A toy robot's arms swing because a small rod passes each leg's motion up to the shoulder.

y backward, z up from a level 1.1 mm above the floor, x outward from the mid-plane; legs at mid-stroke.
- Below, the leg's drive plate has a 3.15 mm hole at (y −5, z 125.3). It moves about 2 mm up and down.
- Above, a lever turns about (0, 165). It has a 3.15 mm hole 10 mm in front of that axis and should stand level at mid-stroke.
- Both plates fill x 20 to 22.6. The rod lies on their inner side, where fixed guide ribs stand at x 16.7.
- The arm slips on its hub at 90 mN m, so the rod sees 9 N, push or pull.
- It is fitted by hand in the open torso, and no loose fasteners are wanted.
- 70 turns a minute, sparingly greased; 400,000 a year.

From (−5, 125.3) to the level lever's hole at (−10, 165) is 40 mm, so that is the distance between the pegs.

The rod and both pegs are one acetal moulding. Greased acetal runs well enough in plastic holes at this load, and the pegs do away with pins and clips. They are 2.9 mm across in 3.15 mm holes and 2.8 mm long, with tapered tips that find the holes by feel.

The bar is 5.6 × 2.6 mm. Between the plates and the guide ribs it can shift only 20 − 16.7 − 2.6 = 0.7 mm, so the 2.8 mm pegs can't back out of their holes once the torso is closed.

As a strut it buckles at π² × 2,700 × 8.2/40² = 137 N, far above the 9 N at which the arm slips. One face is flat, apart from the pegs on the other, so a simple two-part mould makes it.

CAD program (build123d, mm):

```python
"""Arm link, drawn lying down: y runs along the rod, and z is the brief's x, outward, the way the pegs point. The origin is midway between the pegs, on the face they stand on."""

from build123d import *

ARM_LINK = 40
PEG_HOLE = 3.15


def points_of(outline):
    return [p for stroke in outline for p in (stroke if isinstance(stroke, list) else [stroke])]


def lathe(outline, origin=(0, 0, 0), way=(1, 0, 0)):
    """An outline of (along, radius), turned about an axis. Its ends are closed to the axis."""
    points = points_of(outline)
    outline = [(points[0][0], 0)] * bool(points[0][1]) + outline + [(points[-1][0], 0)] * bool(points[-1][1])
    origin, way = Vector(*origin), Vector(*way).normalized()
    out = Vector(0, 0, -1) if abs(way.Z) < 0.5 else Vector(0.6, 0.8, 0)
    edges, last = [], None
    for stroke in outline + outline[:1]:
        run = [origin + way * s + out * r for s, r in points_of([stroke])]
        edges += [Edge.make_line(last, run[0])] if last is not None else []
        edges += [Edge.make_spline(run)] if len(run) > 1 and (last is None or stroke is not outline[0]) else []
        last = run[-1]
    return Solid.revolve(Face(Wire(edges)), 360, Axis(origin, way))


UP = (0, 0, 1)

with BuildPart() as link:
    with BuildSketch():
        SlotCenterToCenter(ARM_LINK, 5.6, rotation=90)
    extrude(amount=-2.6)
    add([lathe([(0, PEG_HOLE / 2 - 0.125), (2.5, PEG_HOLE / 2 - 0.125), (2.8, PEG_HOLE / 2 - 0.4)], (0, way * ARM_LINK / 2, 0), UP) for way in (1, -1)])

result = link.part
```
